The front of a polished wooden box needs its show face, which should have strong figure and no visible joint except on the box's edges. It covers a plain wooden board 217 mm wide and 186 mm high. The show faces round the corners are 1.5 mm thick and meet it on the vertical edges; the lid's face meets it along the upper edge. A round keyhole plate, 18 mm across and 1.5 mm thick, lies flush in it, centred 21.4 mm below the upper edge on the middle line. After gluing, the whole case is sanded flush and its edges rounded to 0.8 mm. It carries no load, and 200 are needed a year.

Figured mahogany, 1.5 mm thick, matches the neighbouring faces and leaves wood to sand when lid and body are levelled together. Used this thin, the costly figure goes much further than in a solid board.

The sheet is pressed on its board 4 mm oversize, and both are then trimmed in one clamping. Its upright edges are mitred at 45 degrees, from 220 mm wide outside to 217 mm at the glue, so the joints fall on the corners and show no edge of the sheet. The 0.8 mm rounding stays within the thickness.

Top and bottom edges are square. The outer edge at the seam has a 0.4 mm chamfer. The keyhole plate gets a plain 18.2 mm round hole, 0.1 mm clear all round, which is easier to cut cleanly across the grain than a keyhole's narrow slot.

CAD program (CadQuery, mm):

```python
"""Body front veneer."""

import math

import cadquery as cq

WIDTH, BODY_H = 220, 186
VENEER, EDGE_R, SEAM_EASE = 1.5, 0.8, 0.4
FIT = 0.1  # glue line
KEY_DROP = 19
ESCUTCHEON_D = 18
KEYHOLE_Y = -2.4


def mitred_sheet(length):
    """Its edges are sanded round on the glued case."""
    x, z = WIDTH / 2 - EDGE_R, VENEER - EDGE_R
    tip = EDGE_R * math.sqrt(0.5)
    mid_x = EDGE_R * math.cos(math.radians(67.5))
    mid_z = EDGE_R * math.sin(math.radians(67.5))
    return (
        cq.Workplane("XZ")
        .moveTo(-WIDTH / 2 + VENEER, 0)
        .lineTo(WIDTH / 2 - VENEER, 0)
        .lineTo(x + tip, z + tip)
        .threePointArc((x + mid_x, z + mid_z), (x, VENEER))
        .lineTo(-x, VENEER)
        .threePointArc((-x - mid_x, z + mid_z), (-x - tip, z + tip))
        .close()
        .extrude(length)
    )


def veneer(height):
    """Square at the seam and at the floor, mitred elsewhere."""
    seam_ease = (
        cq.Workplane("YZ")
        .polyline([(0, VENEER), (-SEAM_EASE, VENEER), (0, VENEER - SEAM_EASE)])
        .close()
        .extrude(WIDTH, both=True)
    )
    return mitred_sheet(height).cut(seam_ease)


keyhole = (
    cq.Workplane("XY", origin=(0, KEYHOLE_Y - KEY_DROP, -VENEER))
    .circle(ESCUTCHEON_D / 2 + FIT)
    .extrude(3 * VENEER)
)

result = veneer(BODY_H).cut(keyhole)
```
